The arm joins a drone's hub to a motor seat whose rotor axis is 350 mm from the hub centre and lifts 10 N. Measured from that centre, its root lies between two flat plates 12 mm apart, which reach out to 86 mm, and vertical M3 bolts cross it at 50 and 78 mm. On most arms the inner bolt is a pivot, and the arm slides between the plates as it folds. The motor seat grips it above and below with M3 bolts at 285 and 325 mm, and has a 24 × 4 mm cable slot centred at 306 mm. Three motor leads, each 3 mm thick, must run to the hub protected from the propeller and get past the bolts on the way. The craft lands on damp grass. The yearly need is 12,000.

Flat plates call for flat faces, and the leads call for a hollow section, so the arm is a square tube: 6063-T6, 12 × 12 × 0.8 mm. Beside a 3 mm bolt the bore leaves 3.7 mm on each side, enough for a 3 mm lead. At the 78 mm bolt the moment is 10 × 272 = 2,720 N mm; with the bolt holes taken out, that gives about 28 MPa.

The tube runs from 45 to 330 mm, 285 mm long. It is sawn, then drilled and slotted in one clamping, so that the four holes line up. They are 3.1 mm, a close running fit on the pivot bolt. A 24 × 4 mm slot through the top wall lies under the motor seat's slot and lets the leads in. The root's top and bottom edges have a small chamfer, which leads it in between the plates. Black anodising protects it from damp.

The model, in CadQuery:

```python
"""Arm. Square tube along x, from its root. Plugged motor leads are drawn through the clear bore; the bolts then leave them 3.7 on each side."""

import cadquery as cq

rotor_r = 350
tube, tube_wall, tube_r = 12, 0.8, 0.8
tube_from, tube_to = 45, 330  # the root lies between the plates
tube_hole = 3.1  # runs on the M3 pivot bolt
pivot_r, lock_r = 50, 78
neck_bolt_r = (285, 325)
neck_slot_x, neck_slot = -44, (24, 4)
tube_chamfer = 0.3
lead_slot_x = rotor_r + neck_slot_x - tube_from
arm_holes = [r - tube_from for r in (pivot_r, lock_r, *neck_bolt_r)]

bore = (
    cq.Workplane("YZ")
    .rect(tube - 2 * tube_wall, tube - 2 * tube_wall)
    .extrude(tube_to - tube_from)
)
arm = (
    cq.Workplane("YZ")
    .rect(tube, tube)
    .extrude(tube_to - tube_from)
    .edges("|X")
    .fillet(tube_r)
    .cut(bore)
)

# leads the root in between the centre plates
root_chamfers = (
    cq.Workplane("XZ")
    .pushPoints([(0, -tube / 2), (0, tube / 2)])
    .polygon(4, 2 * tube_chamfer)
    .extrude(tube / 2, both=True)
)
arm = arm.cut(root_chamfers)

# lets the motor's leads in, under the motor plate's slot
lead_slot = (
    cq.Workplane("XY", origin=(lead_slot_x, 0, tube / 2))
    .slot2D(*neck_slot)
    .extrude(-tube_wall)
)
arm = arm.cut(lead_slot)

bolt_holes = (
    cq.Workplane("XY")
    .pushPoints([(x, 0) for x in arm_holes])
    .circle(tube_hole / 2)
    .extrude(tube, both=True)
)
arm = arm.cut(bolt_holes)

result = arm
```
